Two chain drives on a tiller each have an acetal shoe that presses on the slack strand. This screw sets the shoe from outside the closed case and must also be able to pull it back. 200 a year.

Distances are from the case's inner wall. An M10 thread in a boss starts 3 and ends 19 outside it (1.5 and 17.5 on the second case), and a lock nut 8.4 thick follows. The shoe's back starts 2 inside and has to move in by another 45 as the chain wears. The shoe is 18 thick, and along the chain only this screw holds it. In the back is a socket, 7 in diameter and 10 deep. A 4 mm pin crosses it, 4.5 below the back, with its centre 4.8 from the socket's axis.

Normally the thrust is slight. Braking hard with a fully worn chain could raise it to 2.6 kN. Outside there is wet soil.

The length adds up from the case: 2 + 45 + 19 + 8.4 = 74.4 mm, so the threaded part is 75 mm. The head is a 14 mm hexagon, so I turn the screw from hexagon bar and only face the head.

The tip must turn while the shoe stays still. It is 6.9 mm thick and 9 mm long, free in the socket. A groove 4.15 mm wide, down to 5.2 mm, lies level with the pin. The pin reaches 0.65 mm into it, with 0.2 mm left at the root, so the shoe follows the screw both ways. The thrust goes through the shoulder above the tip and not through the groove.

At 2.6 kN the thread's core sees 50 MPa from the thrust, but the running chain also drags the shoe sideways. With a friction of 0.2 that is 0.52 kN, at 47 + 18 + 3 = 68 mm from the boss: 35 N m, or 660 MPa of bending in the 8.16 mm core. C45 bar yields at about 500 MPa, so a screw of C45 would bend. Before it is made, the steel must change to 42CrMo4, quenched and tempered to a yield of 900 MPa, against 710 MPa in all; the shape stays. The shoe is weak too: about 22 mm² of shoulder would press on it with 118 MPa and dent it. Hard braking on a worn chain therefore needs a test. Zinc plating guards the outside, but steel this strong can crack later from hydrogen that it takes up in the bath, so the screws must be baked at about 200 °C right after plating.

CAD program (build123d, mm):

```python
"""Shoe screw. z = 0 is the underside of its head, at first 73 outside the case's inner wall; the tip points to -z."""

from build123d import *

SHOE_SCREW = 75
SHOE_HEAD = (14, 7)
SHOE_RELIEF = (7.8, 2.65)
SHOE_DOG = (6.9, 9)
SHOE_GROOVE = (5.2, 4.15)
SHOE_PIN_AT = (4.8, -SHOE_DOG[1] / 2)


def outline(points, plane=Plane.XY, radius=0):
    """A polygon, with all corners rounded if a radius is given."""
    turning = sum(a[0] * b[1] - b[0] * a[1] for a, b in zip(points, [*points[1:], points[0]]))
    with BuildSketch(plane) as sketch:
        Polygon(*(points if turning > 0 else points[::-1]), align=None)
        if radius:
            fillet(sketch.vertices(), radius)
    return sketch.sketch


def half_section(*points):
    """(radius, z) round the half section of a turned piece."""
    return outline(points, Plane.XZ)


def hexagon(across, height, base=0):
    """A hexagon with its top corners turned off."""
    with BuildPart() as part:
        with BuildSketch(Plane.XY.offset(base)):
            RegularPolygon(across / 2, 6, major_radius=False)
        extrude(amount=height)
        revolve(half_section((across / 2 - 0.3, base + height), (across, base + height), (across, base + height - 0.3 * across)), Axis.Z, mode=Mode.SUBTRACT)
    return part.part


def shank(d, length):
    return half_section((0, 0), (d / 2, 0), (d / 2, 0.6 - length), (d / 2 - 0.6, -length), (0, -length))


r, tip = SHOE_DOG[0] / 2, -SHOE_SCREW - SHOE_DOG[1]
with BuildPart() as screw:
    add(hexagon(*SHOE_HEAD))
    revolve(shank(10, SHOE_SCREW), Axis.Z)
    revolve(shank(SHOE_DOG[0], -tip), Axis.Z)
    for (root, width), middle, outside in ((SHOE_RELIEF, -SHOE_RELIEF[1] / 2, 5), (SHOE_GROOVE, SHOE_PIN_AT[1] - SHOE_SCREW, r)):
        with BuildSketch(Plane.XZ):
            with Locations((outside, middle)):
                Rectangle(2 * outside - root, width)
        revolve(axis=Axis.Z, mode=Mode.SUBTRACT)
    revolve(half_section((0, tip), (1.5, tip), (0, tip + 1.5)), Axis.Z, mode=Mode.SUBTRACT)  # centre hole

result = screw.part
```
